In a three-stage conveyor gearbox, this gear wheel takes the drive from the motor's pinion and turns the second shaft.

Positions count from the shoulder on the second shaft, plus toward the motor.

- Torque 29 Nm at 340 rpm, steady, for 8,000 hours in oil.
- Mating pinion: 17 teeth, module 1, right-hand helix of 18°, shift +0.3, face from 2 to 16 mm, 45.74 mm away, at 1,400 rpm.
- Shaft seat: 18.02 mm, with a 6 x 6 x 14 mm key standing 2.5 mm proud. The shoulder is 23.5 mm across. A retaining ring sits at 17 mm.
- A parallel shaft, 24 mm thick and 47.2 mm away, ends at 1 mm.
- A bearing boss starts at 17 mm. It leaves a radius of 17 mm free round the wheel's axis.
- 5,000 pieces a year.

The wheel must turn past the end of a neighbouring shaft and in front of a bearing boss. Its speed calls for 17 x 1,400 / 340 = 70 teeth, left-handed, with a shift of -0.3 to suit the centre distance. That makes it 75 mm across, so its rim overlaps both neighbours. The toothed disc is therefore 12 mm thick and stands from 3 to 15 mm, which leaves 2 mm on either side.

The hub fills the whole 17 mm between shoulder and ring, so both locate the wheel. It is 30 mm across, which leaves 2.8 mm outside the keyway's corners.

The 18 mm bore is 0.02 mm tight on the shaft and keeps the wheel centred. If the key alone took the torque, it would carry 29 / 0.009 = 3,200 N on 2.5 x 8 mm, or 160 MPa. The keyway runs right through, for a broach.

The blank is forged in 20MnCr5, then turned, hobbed and case hardened. Only the bore is ground afterwards.

CAD program (CadQuery, mm):

```python
"""First wheel."""

import cadquery as cq
from math import atan2, cos, degrees, hypot, pi, radians, sin, sqrt, tan

KEY_WIDTH, KEY_IN_HUB = 6, 2.8  # DIN 6885 A
EDGE = 0.5
PRESSURE_ANGLE = 20
BACKLASH = 0.07
SHIFT = 0.3
TEETH, MODULE, HELIX, GEAR_SHIFT, WIDTH = 70, 1, -18, -SHIFT, 12  # helix: + is right-handed
BORE, HUB_D, HUB_FROM, HUB_TO = 18, 30, -9, 8  # the hub's ends count from the middle of the teeth

PITCH_RADIUS = TEETH * MODULE / cos(radians(HELIX)) / 2
TIP_D = round(2 * (PITCH_RADIUS + MODULE * (1 + GEAR_SHIFT)), 2)
LEAD = 2 * pi * PITCH_RADIUS / tan(radians(HELIX))


def polar(radius, angle):
    return radius * cos(radians(angle)), radius * sin(radians(angle))


def flank():
    """(radius, degrees from the middle of the gap) from root to tip, as a hob with rounded corners generates it."""
    m, r, slant, alpha = MODULE, PITCH_RADIUS, cos(radians(HELIX)), radians(PRESSURE_ANGLE)
    corner, across = 0.3 * m, atan2(tan(alpha), slant)
    half = lambda v: pi * m / 4 + BACKLASH / 2 + (v - GEAR_SHIFT * m) * tan(alpha)
    low = (GEAR_SHIFT - 1.25) * m + corner
    high = (sqrt((TIP_D / 2) ** 2 - (r * cos(across)) ** 2) - r * sin(across)) * sin(across)
    rack = [(half(low) - corner / cos(alpha) + corner * cos(a), low - corner * sin(a), a) for a in map(radians, (90, 55, 32))]
    rack += [(half(v), v, alpha) for v in (low + (high - low) * k / 5 for k in range(6))]
    touch = [(u / slant, v, -v * slant / tan(a)) for u, v, a in rack]
    return [(hypot(x, r + v), degrees(atan2(x, r + v) - (x - u) / r)) for u, v, x in touch]


def toothed():
    """Helical teeth about z, with a gap on +x in the middle of their width, at z = 0."""
    side, pitch, twist = flank(), 360 / TEETH, 360 * WIDTH / LEAD
    (root, foot), (tip, top) = side[0], side[-1]
    section = cq.Workplane("XY", origin=(0, 0, -WIDTH / 2)).moveTo(*polar(root, -twist / 2 - foot))
    for gap in (k * pitch - twist / 2 for k in range(TEETH)):
        section = (
            section.threePointArc(polar(root, gap), polar(root, gap + foot))
            .spline([polar(radius, gap + a) for radius, a in side[1:]], includeCurrent=True)
            .threePointArc(polar(tip, gap + pitch / 2), polar(tip, gap + pitch - top))
            .spline([polar(radius, gap + pitch - a) for radius, a in reversed(side[:-1])], includeCurrent=True)
        )
    return section.close().twistExtrude(WIDTH, twist)


hub = cq.Workplane("XY", origin=(0, 0, HUB_FROM)).circle(HUB_D / 2).extrude(HUB_TO - HUB_FROM)

hub_keyway = cq.Workplane("XY", origin=(0, 0, HUB_FROM)).box(
    BORE / 2 + KEY_IN_HUB, KEY_WIDTH, HUB_TO - HUB_FROM, centered=(False, True, False)
)

result = (
    toothed()
    .union(hub)
    .faces(">Z")
    .workplane()
    .hole(BORE)
    .faces("<Z or >Z")
    .edges(cq.selectors.RadiusNthSelector(0))
    .chamfer(EDGE)
    .cut(hub_keyway)
)
```
